This is the wall of a control cabinet, between a welded floor and roof of 700 x 300 mm whose inner faces are 516 mm apart. Measure x from the middle, y from mid-depth toward the open side, and z from the floor's underside. The closed back carries 16 kg, switchgear and its 620 x 460 mm plate, which enters through the open side and stands on four M6 posts, 580 x 420 mm apart about z = 260. A cover is screwed on at x = ±332, z = 40, 260 and 480. The +x wall takes a 120 mm fan at y = 40, z = 380, with screws 105 mm apart; the -x wall takes two valves at y = -70, z = 310 and y = 30, z = 400, each on two M4 screws 40 mm apart in y, and an M6 earth stud at y = z = 60. Dry hall, 12 a year.

Back, two sides and front lips can be one strip of sheet, so the only welds are those to floor and roof. I use 2 mm DC01, laser-cut with every hole and folded four times. The lips are folded first, while the press brake can still reach them.

Each lip is 30 mm wide. That leaves an opening of 640 mm, so the 620 mm switchgear plate passes with 10 mm on either side. The lip still has room for the cover's clinch nuts: their 5.4 mm holes keep 9 mm of sheet to the lip's free edge.

The fan blows through a 114 mm hole. The back has four 6.6 mm holes for the posts, and the valve wall has 4.5 mm holes and one of 6.6 mm for earth. At 12 a year, laser and brake need no tools of their own.

The model, in FreeCAD:

```python
"""Cabinet shell."""

import FreeCAD as App
import Part
from FreeCAD import Vector

CLINCH_HOLE_D = 5.4
CABINET_W = 700
CABINET_D = 300
CABINET_H = 520
CABINET_FLANGE = 30
SHEET_T = 2
DOOR_SCREWS = (664, 220)
GEAR_SCREWS = (580, 420)
FAN_AT, FAN_W, FAN_SCREWS, EXHAUST_AT, VALVE_AT, SIDE_SCREWS = (40, 380), 120, 105, (-70, 310), (30, 400), 40  # y and z on the side walls
SHELL_EARTH = (60, 60)
CLEAR = {3: 3.4, 4: 4.5, 5: 5.5, 6: 6.6, 8: 9, 10: 11, 12: 13.5}
LEFT = Vector(-1, 0, 0)
RIGHT = Vector(1, 0, 0)
FRONT = Vector(0, -1, 0)
REAR = Vector(0, 1, 0)
SIDES = (-1, 1)


def corners(w, h, x=0, y=0):
    return [(x + i * w / 2, y + j * h / 2) for i in SIDES for j in SIDES]


def pair(w, h=0, x=0, y=0):
    return [(x + s * w / 2, y + s * h / 2) for s in SIDES]


def drilled(shape, d, places, way):
    """The shape with holes through the wall whose outer face holds the places and looks along way."""
    return shape.cut([Part.makeCylinder(d / 2, 3 * SHEET_T, p + way * SHEET_T, way * -1) for p in places])


def rounded_box(w, d, h, z, radius):
    """A box centred on the z axis, with its upright edges rounded."""
    box = Part.makeBox(w, d, h, Vector(-w / 2, -d / 2, z))
    upright = [e for e in box.Edges if e.BoundBox.ZLength > h / 2]
    return box.makeFillet(radius, upright)


DOOR_HOLES = [(s * DOOR_SCREWS[0] / 2, k * DOOR_SCREWS[1]) for s in SIDES for k in (-1, 0, 1)]

x, y = CABINET_W / 2, CABINET_D / 2
lip = CABINET_W / 2 - CABINET_FLANGE
height = CABINET_H - 2 * SHEET_T

# sheet bent square, with inside radius SHEET_T
shell = rounded_box(CABINET_W, CABINET_D, height, SHEET_T, 2 * SHEET_T)
shell = shell.cut(rounded_box(CABINET_W - 2 * SHEET_T, CABINET_D - 2 * SHEET_T, height, SHEET_T, SHEET_T))
# door opening between the rear flanges
shell = shell.cut(Part.makeBox(2 * lip, 3 * SHEET_T, CABINET_H, Vector(-lip, y - 2 * SHEET_T, 0)))

shell = drilled(shell, CLINCH_HOLE_D, [Vector(u, y, CABINET_H / 2 + v) for u, v in DOOR_HOLES], REAR)
shell = drilled(shell, CLEAR[6], [Vector(u, -y, v) for u, v in corners(*GEAR_SCREWS, y=CABINET_H / 2)], FRONT)
shell = drilled(shell, CLEAR[6], [Vector(-x, *SHELL_EARTH)], LEFT)
shell = drilled(shell, FAN_W - 6, [Vector(x, *FAN_AT)], RIGHT)
shell = drilled(shell, CLEAR[4], [Vector(x, *p) for p in corners(FAN_SCREWS, FAN_SCREWS, *FAN_AT)], RIGHT)
shell = drilled(shell, CLEAR[4], [Vector(-x, *p) for at in (EXHAUST_AT, VALVE_AT) for p in pair(SIDE_SCREWS, 0, *at)], LEFT)

result = shell.removeSplitter()
Part.show(result)
```
